Datum: the driven end face of the roller's core, on its axis; z points into the core, mm.

- Job: couples a sweeping roller to its drive, and keeps the roller's strips from sliding out of that end.
- Core: ABS extrusion, 22 outside, with a hexagonal bore 10 across flats. Four slots for the strips reach from radius 7.2 to the outside.
- Drive: an acetal hexagon, 6.6 across flats at its root and slightly tapered, from z −3.5 to 4, with a 0.4 chamfer round its tip.
- A fixed bearing boss, 19.6 across, ends at z −3.
- The owner slides the roller off the hexagon to clear hair, and must find it again by feel.
- Torque: 0.06 N·m running, 0.3 N·m jammed, at 1,100 rpm.
- Hair, grit, damp dust.
- 100,000 a year.

Torque has to pass from a small hexagon to a larger one, so the cap is a hexagonal plug with a hexagonal socket through it. I mould it in acetal, which slides on and off the drive without sticking.

The plug's first 5 mm measure 10.08 mm across flats and press into the 10 mm bore. The next 5 mm start at 9.9 and taper by 2° a side to guide it in. The socket is 6.85 mm at its mouth, about 0.28 wider than the drive. That leaves walls of 1.6 to 1.7 mm in the pressed half, and 1.5 mm at the plug's tip.

A funnel, 8 mm wide at the face, catches the hexagon when the owner cannot see it. The hexagon's chamfered tip is 6.5 mm over its corners, so it may arrive 0.7 mm off centre; a turn of the roller then lines up the flats.

The flange is 26 mm across, wider than the core, and shuts all four slots. It is 2 mm thick, which leaves 1 mm to the fixed boss.

The part in build123d (millimetres):

```python
"""Drive cap."""

from build123d import *

WALL = 2
DEEP = 0.6
LEAD_IN = 0.4
HEX_AF = 6.6
CORE_AF = 10


def disc(d, *centres):
    with BuildSketch() as s, Locations(*(centres or [(0, 0)])):
        Circle(d / 2)
    return s.sketch


def hexagon(across):
    with BuildSketch() as s:
        RegularPolygon(across / 2, 6, major_radius=False)
    return s.sketch


def drafted(sketch, z0, z1, draft=0, plane=Plane.XY, twin=False):
    """Extrudes a sketch from z0, where it has its full size, to z1. twin: also on the left side."""
    solids = []
    for face in sketch.faces():
        solid = Solid.extrude(face.moved(Pos(0, 0, z0)), (0, 0, z1 - z0))
        if draft:
            sides = [f for f in solid.faces() if abs(f.normal_at().Z) < 0.5]
            solid = solid.draft(sides, Plane((0, 0, z0), z_dir=(0, 0, z1 - z0)), draft)
        solids.append(solid.moved(plane.location))
    return solids + [solid.mirror(Plane.YZ) for solid in solids if twin]


def pad(*args, **more):
    add(drafted(*args, **more))


def cut(*args, **more):
    add(drafted(*args, **more), mode=Mode.SUBTRACT)


def lead_in(d, points, z, way, size=LEAD_IN, deep=0.1):
    """Countersinks holes whose mouths lie at z; way: into them."""
    cut(disc(d + 2 * size, *points), z, z + way * (size + deep), 45)


def roller_cap():
    """A flange that shuts the core's slots, on a plug that points along +z."""
    pad(disc(26), -WALL, 0)
    pad(hexagon(CORE_AF + 0.08), 0, 5)
    pad(hexagon(CORE_AF - 0.1), 5, 10, 2)


with BuildPart() as p:
    roller_cap()
    cut(hexagon(HEX_AF + 0.25), -WALL, 10, DEEP)
    lead_in(HEX_AF + 0.6, [(0, 0)], -WALL, 1, deep=0.4)

result = p.part
```
